- The lower front skirt of a robotic mower's floating shell: first to touch a tree.
- Datum: ground under the rear axle; x left, y to the rear, z up, mm. Both sides alike.
- Shell's lower edge runs through (0, -453, 161), (108, -445, 162), (157, -411, 163), (187, -354, 168), (206, -250, 177), (208, -147, 175), (222, -99, 210).
- Shell bosses: 8.4 across, 3.3 pilots, feet at z = 198, at (±98, -423), (±160, -302), (±168, -192).
- Tyres: 236 across, axis y = 0, z = 118, from x = 175 to 225. The skirt moves 12 back and swings 0.8 degrees about (0, 80), and must not touch them.
- Two buffers: fronts at x = ±72, y = -453, z = 109 to 135. First touch after 5 mm.
- Hit: 240 N in all, 80 N at each buffer.
- Ground clearance at least 25. Overall width under 500.
- Sun and rain. 20,000 a year.

A long skirt in the sun that gets knocked daily: ASA, injection moulded with a 2.8 mm wall. The mould draws upward, with a slide for each wheel opening.

A flange lies 1.2 mm under the shell's edge and reaches 10 mm in from it. From there the skirt steps outward, to y = -462 at the nose and about 222 at the sides, so it meets a tree before the shell does. At the buffers its inner face stands 5 mm ahead of them.

The bosses sit some 38 mm above the flange at the nose. Six hollow towers on 3 mm tabs reach up to them, and each roof takes a screw from below.

The wheel openings have a radius of 137 mm. With the shell fully back and swung, 137 - 118 - 12 - 3 leaves about 4 mm to the tyre. The lower edge lies between 31 and 46 mm above the ground, and at 57 in the middle of the nose, where a field is raised by 0.5 mm. The inner face runs straight on behind this field, so the wall there is 2.8 + 0.5 = 3.3 mm. A field of 1.5 mm would make it 4.3 mm, half as thick again as round it: it would cool slowly, sink and warp.

CAD program (CadQuery, mm):

```python
"""Bumper."""

import math
import cadquery as cq

WALL = 2.8  # of all large mouldings
AXLE_Z = 118
DRAFT = 1.5
SHELL_ROWS = [
    # opening         foot of the arch  crest             shoulder          foot of the band  lip               lower edge
    [(0, -400, 215), (0, -412, 215), (0, -424, 215), (0, -443, 213), (0, -448, 174), (0, -452, 169), (0, -453, 161)],
    [(42, -398, 215), (46, -410, 215), (50, -422, 215), (56, -441, 213), (59, -447, 174), (60, -451, 169), (60, -452, 161)],
    [(72, -393, 216), (79, -404, 216), (85, -416, 215), (100, -433, 213), (106, -440, 175), (108, -444, 170), (108, -445, 162)],
    [(86, -385, 216), (94, -395, 216), (102, -405, 216), (124, -421, 213), (132, -428, 175), (135, -431, 170), (136, -432, 162)],
    [(98, -372, 218), (107, -379, 218), (116, -387, 218), (142, -400, 214), (152, -407, 176), (156, -410, 171), (157, -411, 163)],
    [(109, -353, 220), (119, -358, 220), (129, -363, 220), (155, -376, 217), (168, -383, 180), (172, -385, 175), (173, -386, 165)],
    [(118, -328, 222), (128, -332, 222), (139, -335, 222), (165, -346, 220), (181, -352, 185), (186, -354, 180), (187, -354, 168)],
    [(125, -298, 223), (135, -301, 223), (146, -304, 224), (172, -313, 222), (190, -318, 190), (196, -320, 185), (197, -320, 171)],
    [(132, -245, 223), (141, -246, 224), (152, -248, 225), (179, -250, 224), (197, -250, 198), (205, -250, 193), (206, -250, 177)],
    [(136, -190, 223), (145, -190, 224), (156, -190, 227), (181, -188, 227), (196, -186, 201), (205, -185, 195), (207, -185, 177)],
    [(136, -150, 223), (146, -150, 224), (158, -150, 233), (182, -149, 233), (193, -148, 208), (205, -146, 196), (208, -147, 175)],
    [(135, -118, 223), (145, -120, 224), (159, -120, 241), (182, -120, 240), (194, -120, 222), (207, -121, 212), (219, -128, 175)],
    [(128, -88, 223), (143, -88, 224), (158, -88, 252), (181, -88, 250), (197, -88, 244), (210, -88, 239), (222, -99, 210)],
    [(109, -42, 228), (137, -45, 226), (155, -45, 265), (180, -45, 264), (199, -45, 262), (212, -45, 260), (224, -48, 237)],
    [(98, 5, 232), (128, 5, 229), (149, 5, 270), (178, 5, 270), (199, 5, 269), (213, 5, 267), (225, 5, 245)],
    [(95, 52, 228), (116, 55, 225), (139, 55, 259), (172, 58, 257), (196, 60, 255), (211, 60, 253), (224, 55, 232)],
    [(90, 92, 219), (103, 100, 213), (123, 100, 231), (162, 104, 229), (190, 107, 226), (208, 108, 224), (222, 100, 205)],
    [(70, 114, 211), (84, 152, 186), (104, 156, 190), (150, 156, 187), (184, 152, 190), (205, 150, 190), (219, 134, 166)],
    [(38, 118, 209), (52, 178, 172), (68, 196, 164), (104, 212, 146), (130, 216, 134), (148, 222, 124), (168, 226, 100)],
    [(0, 119, 209), (0, 184, 168), (0, 206, 158), (0, 232, 136), (0, 246, 122), (0, 258, 110), (0, 274, 84)],
]
SEAM = 1.2  # gap between the red shell and the black pieces under it
BUMPER_ROWS = [
    # top of the step  foot of the step  skirt, before it is trimmed
    [(0, -453, 149), (0, -462, 139), (0, -466, 20)],
    [(60, -452, 149), (62, -461, 139), (63, -465, 20)],
    [(108, -445, 148), (112, -454, 138), (114, -458, 20)],
    [(136, -432, 147), (142, -440, 136), (145, -443, 20)],
    [(157, -411, 146), (166, -418, 134), (169, -421, 20)],
    [(173, -386, 138), (185, -393, 127), (188, -395, 20)],
    [(188, -354, 121), (202, -360, 110), (205, -361, 20)],
    [(198, -320, 111), (213, -324, 99), (215, -325, 20)],
    [(207, -250, 113), (221, -251, 103), (223, -251, 20)],
    [(208, -185, 117), (222, -185, 107), (224, -185, 20)],
    [(209, -152, 119), (222, -152, 109), (224, -152, 20)],
    [(220, -128, 120), (223, -128, 110), (225, -128, 20)],
    [(223, -96, 120), (224, -96, 110), (226, -96, 20)],
]
BUMPER_LEDGE = 10  # flange under the shell's edge
ARCH_R = 137  # wheel opening in the bumper, about the axle
SKIRT = [(-470, 34), (-390, 31), (-80, 48)]  # lower edge from the side
NOSE_GAP = (104, 140, 57)  # the skirt is higher in the middle of the nose: half width at the top and at the foot, height
NOSE_PANEL = (112, 136, 121, 0.5)  # raised field on the nose: half width at the top and at the foot, top, height
BIG = (4.2, 3.3, 4.6, 8.4)
BUMPER_POSTS, BUMPER_POST_Z, BUMPER_MIDDLE = [(98, -423), (160, -302), (168, -192)], 198, -270
UP = cq.Vector(0, 0, 1)


def lean(height, angle=DRAFT):
    return abs(height) * math.tan(math.radians(angle))


def lines_of(rows):
    return [[cq.Vector(*p) for p in line] for line in zip(*rows)]


def spacing(lines):
    """Running length along the stations, averaged over the lines."""
    run = [0.0]
    for i in range(len(lines[0]) - 1):
        run.append(run[-1] + sum((line[i + 1] - line[i]).Length for line in lines) / len(lines))
    return run


def headings(line, run):
    """The line's direction at each station; it crosses the middle of the mower squarely."""
    rates = [(b - a) * (1 / (v - u)) for a, b, u, v in zip(line, line[1:], run, run[1:])]
    inner = [
        (a * (w - v) + b * (v - u)) * (1 / (w - u))
        for a, b, u, v, w in zip(rates, rates[1:], run, run[1:], run[2:])
    ]
    first, last = (
        cq.Vector(math.copysign(r.Length, r.x), 0, 0) if abs(p.x) < 1e-6 else r
        for p, r in ((line[0], rates[0]), (line[-1], rates[-1]))
    )
    return [first, *inner, last]


def curve(line, run):
    ways = headings(line, run)
    return cq.Edge.makeSpline(line, tangents=[ways[0], ways[-1]], parameters=run, scale=False)


def inset(lines, depth, run):
    """The lines of a parallel skin, depth further in. They are listed from the top down."""
    moved = []
    for k, line in enumerate(lines):
        row = []
        for i, way in enumerate(headings(line, run)):
            normals = [
                (lines[j + 1][i] - lines[j][i]).cross(way).normalized()
                for j in (k - 1, k)
                if 0 <= j < len(lines) - 1
            ]
            row.append(line[i] - (normals[0] + normals[-1]) * (depth / (1 + normals[0].dot(normals[-1]))))
        moved.append(row)
    return moved


def inward(line, depth, run, rise=0):
    """One line moved in on the level, and up."""
    return [
        p - cq.Vector(way.y, -way.x, 0).normalized() * depth + UP * rise
        for p, way in zip(line, headings(line, run))
    ]


def bands(lines, rounds):
    """The strips of a skin: flat ones from line to line, and a rounded one along each crease."""
    strips, last = [], lines[0]
    for before, line, after, size in zip(lines, lines[1:], lines[2:], rounds):
        if size:
            a, b = (
                [p + (q - p) * min(size / (q - p).Length, 0.35) for p, q in zip(line, other)]
                for other in (before, after)
            )
            strips += [[last, a], [a, [(u + v + p * 2) * 0.25 for u, v, p in zip(a, b, line)], b]]
            last = b
        else:
            strips.append([last, line])
            last = line
    return strips + [[last, lines[-1]]]


def strip_face(strip, run):
    edges = [curve(line, run) for line in strip]
    if len(edges) == 2:
        return cq.Face.makeRuledSurface(*edges)
    return cq.Solid.makeLoft([cq.Wire.assembleEdges([edge]) for edge in edges]).Faces()[0]


def end_edge(face, corner):
    """The short edge of a strip at its last station."""
    return min(face.Edges(), key=lambda e: (e.positionAt(0.5) - corner).Length)


def walled(outer, inner, run, rounds):
    """A wall between two skins, with its mirror image. Open ends are closed."""
    out, back = bands(outer, rounds), bands(inner, rounds)
    rims = [[outer[0], inner[0]], [outer[-1], inner[-1]]]
    out_faces = [strip_face(strip, run) for strip in out]
    back_faces = [strip_face(strip, run) for strip in back]
    ends = [
        cq.Face.makeRuledSurface(end_edge(f, s[0][-1]), end_edge(g, t[0][-1]))
        for f, s, g, t in zip(out_faces, out, back_faces, back)
    ]
    faces = out_faces + back_faces + [strip_face(rim, run) for rim in rims] + ends
    shell = cq.Shell.makeShell(faces + [face.mirror("YZ") for face in faces])
    return cq.Solid.makeSolid(shell).fix()


def outline(points, radius=0):
    wire = cq.Wire.makePolygon([cq.Vector(*p) for p in points], close=True)
    return wire.fillet2D(radius, wire.Vertices()) if radius else wire


def peg(x, y, diameter, z0, z1, angle=1):
    """A round post of that diameter at z0 that narrows toward z1 (widens, if the angle is negative)."""
    start, way = cq.Vector(x, y, z0), cq.Vector(0, 0, math.copysign(1, z1 - z0))
    if not angle:
        return cq.Solid.makeCylinder(diameter / 2, abs(z1 - z0), start, way)
    # a negative angle widens the post
    end = diameter / 2 - math.copysign(lean(z1 - z0, abs(angle)), angle)
    return cq.Solid.makeCone(diameter / 2, end, abs(z1 - z0), start, way)


def well(x, y, back, top, screw=BIG):
    """A hollow tower whose roof takes a screw from below; and its holes."""
    return [peg(x, y, 14.4, top, back + 1, -1)], [
        peg(x, y, 9.8, top - WALL, back - 1, -1),
        peg(x, y, screw[2], top + 1, top - WALL - 1, 0),
    ]


def bumper_lines():
    shell, count = lines_of(SHELL_ROWS), len(BUMPER_ROWS)
    edge, run = shell[-1][:count], spacing(shell)[:count]
    return [inward(edge, BUMPER_LEDGE, run, -SEAM), inward(edge, 1, run, -SEAM), *lines_of(BUMPER_ROWS)], run


def bumper_patch(near, far):
    """A layer over the bumper's skirt, from near to far outside its face."""
    lines, run = bumper_lines()
    return walled(inset(lines[-2:], -far, run), inset(lines[-2:], -near, run), run, [])


def wheel_opening(side):
    radius = ARCH_R - 0.75
    return cq.Solid.makeCone(
        radius, radius + lean(120), 120, cq.Vector(side * 190, 0, AXLE_Z), cq.Vector(side, 0, 0)
    )


def bumper_skin():
    """The bumper before its wheel openings."""
    outer, run = bumper_lines()
    inner = inset(outer, WALL, run)
    inner[0] = [p - UP * WALL for p in outer[0]]
    top, foot, z, proud = NOSE_PANEL
    field = cq.Solid.makeLoft(
        [
            outline([(-foot - d, y, 25), (foot + d, y, 25), (top + d, y, z + d), (-top - d, y, z + d)], 8)
            for y, d in ((-475, -6), (-425, 6))
        ],
        True,
    )
    top, foot, z = NOSE_GAP
    under = (
        cq.Workplane("YZ", origin=(-240, 0, 0))
        .polyline([*SKIRT, (SKIRT[-1][0], 0), (SKIRT[0][0], 0)])
        .close()
        .extrude(480)
    )
    gap = (
        cq.Workplane("XZ", origin=(0, -480, 0))
        .polyline([(-foot - 14, 22), (foot + 14, 22), (top, z), (-top, z)])
        .close()
        .extrude(-70)
        .edges("|Y")
        .fillet(5)
    )
    return (
        cq.Workplane(obj=walled(outer, inner, run, [0, 1.5, 1.5]))
        .union(cq.Workplane(obj=bumper_patch(-WALL / 2, proud)).intersect(cq.Workplane(obj=field)))
        .cut(under)
        .cut(gap)
    )


def ledge_crossing(ledge, end, x, y, way):
    """Where the ledge passes the upright plane through x, y along way: its parameter there."""
    low, high = 0.0, end
    for _ in range(50):
        middle = (low + high) / 2
        p = ledge.positionAt(middle, mode="parameter")
        if (p.x - x) * way.y - (p.y - y) * way.x > 0:
            low = middle
        else:
            high = middle
    return (low + high) / 2


def bumper_blank():
    """The bumper with its screw towers, before the wheel openings."""
    lines, run = bumper_lines()
    ledge, solids, holes = curve(lines[0], run), [], []
    for x, y in BUMPER_POSTS:
        way = cq.Vector(x, y - BUMPER_MIDDLE, 0).normalized()  # each tab points at the middle of the bumper
        t = ledge_crossing(ledge, run[-1], x, y, way)
        root, across = ledge.positionAt(t, mode="parameter"), ledge.tangentAt(t, mode="parameter")
        middle = cq.Vector(x, y, root.z)
        corners = [
            root + way * 3 + across * 14,
            root + way * 3 - across * 14,
            middle - way * 9 - across * 8.5,
            middle - way * 9 + across * 8.5,
        ]
        tab = outline([(p - UP * 1.5).toTuple() for p in corners])
        tower, bores = well(x, y, root.z - 1.5, BUMPER_POST_Z)
        solids += [cq.Solid.extrudeLinear(tab, [], cq.Vector(0, 0, 3)), *tower]
        holes += bores
    blank = bumper_skin()
    for s in solids:
        blank = blank.union(cq.Workplane(obj=s)).union(cq.Workplane(obj=s.mirror("YZ")))
    for s in holes:
        blank = blank.cut(cq.Workplane(obj=s)).cut(cq.Workplane(obj=s.mirror("YZ")))
    return blank


bumper = bumper_blank().cut(cq.Workplane(obj=wheel_opening(1))).cut(cq.Workplane(obj=wheel_opening(-1)))

result = bumper
```
